- Upper bearing for the output shaft of a model aircraft servo.
- Shaft: hardened, ground steel, 3.99 mm diameter, greased. It swings up to 80 degrees each way at about 720 degrees/s.
- Housing: moulded nylon with a 5.20 mm bore, entered from below. The bore ends at a shoulder at z 22.7 mm, with a 4.2 mm hole above it.
- Below: the shaft's gear wheel, top face at z 21.4 mm. It needs 0.1 mm of end float and rubs here when pulled up.
- Radial load: 55 N at stall.
- The bush must not turn or creep in damp nylon.
- One per servo, 100,000 a year.

Between the shoulder and the wheel there is 1.3 mm. Taking off the 0.1 mm float leaves a bush 1.2 mm long.

Its 4.00 mm bore gives the shaft 0.01 mm of play. At stall it bears 55 / (4.0 x 1.1) = 12.5 MPa, which phosphor bronze carries easily at this slow, greased swing.

The outside is 5.29 mm over a knurl, 0.09 mm larger than the housing. That is a heavy press for metal, but nylon gives way, and the knurl keys into it. The leading end tapers by 0.08 mm over 0.25 mm so that it enters straight. A 0.1 mm chamfer at the lower end of the bore guides the shaft in.

Turning cuts seat and bore in one chucking, which keeps them concentric. The thrust face is faced to run flat against the wheel.

CAD program (FreeCAD, mm):

```python
"""Output bush, shoulder end up. Its lower end is z = 0 here, and z 21.5 mm in the servo."""

import FreeCAD as App
import Part
from FreeCAD import Vector

ROOM = 0.1
UPPER_BORE = 4.0
BUSH_D = 5.2
BUSH_L = 1.2
BUSH_PRESS = 0.09
BUSH_TAPER = (0.08, 0.25)


def make_bush():
    # Upper bearing of the output, knurled outside and pressed against a shoulder
    radius = (BUSH_D + BUSH_PRESS) / 2
    inset, height = BUSH_TAPER
    bush = Part.makeCylinder(radius, BUSH_L - height)
    taper = Part.makeCone(radius, radius - inset, height, Vector(0, 0, BUSH_L - height))
    bush = bush.fuse(taper)
    bush = bush.cut(Part.makeCylinder(UPPER_BORE / 2, BUSH_L))
    bush = bush.cut(Part.makeCone(UPPER_BORE / 2 + ROOM, UPPER_BORE / 2, ROOM))
    return bush.removeSplitter()


result = make_bush()
Part.show(result)
```
